A servomotor's plain 19 mm shaft sits in the slit end of a hollow gear shaft, and something has to squeeze the two together. That is this part.

The slit end is 23.98 mm outside and 19.02 inside, 15 mm long, with a 2 mm slit right across it. It must pass 14 N m without slipping, at 3,000 rpm and with frequent reversals. Around it is a 70 mm bore, closed by flat faces 18 mm apart; the slit end starts 2 mm behind the front one.

A fitter reaches in from the side through a window 30 mm wide and 12 mm along the axis, with the shaft turned to suit. The space is dry, apart from a trace of oil. We fit one per table, 300 a year.

The motor has to come off in the field, so I use a slit ring with one M6 × 20 screw across the slit, whose 10 mm head passes the 12 mm window.

At 15 N m the screw pulls about 15/(0.2 × 0.006) = 12.5 kN. It must be class 12.9, as an 8.8 screw would yield at that torque. If each half of the sleeve is pressed with only that, friction of 0.1 holds 2 × 0.1 × 12.5 × 9.5 = 24 N m, against 14.

The ring is 48 mm across, with a 24 mm bore, and 14 mm wide, just under the sleeve's length. The screw stands 17 mm from the axis. Its head rests in an 11 mm counterbore 9 mm from the slit's middle; the 1.5 mm cheeks left on each side carry the pull on round the ring.

C45 is strong enough unhardened. The ring is turned from bar, counterbored, drilled and tapped on edge, slit last, and blackened against rust.

CAD program (CadQuery, mm):

```python
"""Clamp ring."""

import cadquery as cq

SMALL_EDGE = 0.3
EDGE = 0.5
CLEARANCE = {3: 3.4, 5: 5.5, 6: 6.6, 8: 9}  # ISO 273
COUNTERBORE = {5: 9, 6: 11}
SLEEVE_D = 24
SLIT_W = 2
CLAMP_D, CLAMP_W, CLAMP_M, CLAMP_ARM, CLAMP_SEAT = 48, 14, 6, 17, 9

CLAMP_SCREW_SEAT = cq.Plane(origin=(CLAMP_ARM, -CLAMP_SEAT, 0), xDir=(1, 0, 0), normal=(0, -1, 0))

clamp = (
    cq.Workplane("XY")
    .circle(CLAMP_D / 2)
    .circle(SLEEVE_D / 2)
    .extrude(CLAMP_W / 2, both=True)
)
clamp = clamp.faces("|Z").edges(cq.selectors.RadiusNthSelector(1)).chamfer(EDGE)
clamp = clamp.faces("|Z").edges(cq.selectors.RadiusNthSelector(0)).chamfer(SMALL_EDGE)
clamp = clamp.cut(cq.Workplane("XY").box(CLAMP_D / 2, SLIT_W, CLAMP_W, centered=(False, True, True)))

# the cheeks beside the counterbore carry the screw's pull round the ring
seat = cq.Workplane(CLAMP_SCREW_SEAT)
clamp = (
    clamp.cut(seat.circle(COUNTERBORE[CLAMP_M] / 2).extrude(CLAMP_D / 2))
    .cut(seat.circle(CLEARANCE[CLAMP_M] / 2).extrude(-CLAMP_SEAT))
    .cut(seat.circle(CLAMP_M / 2).extrude(CLAMP_D, both=True))
)

result = clamp
```
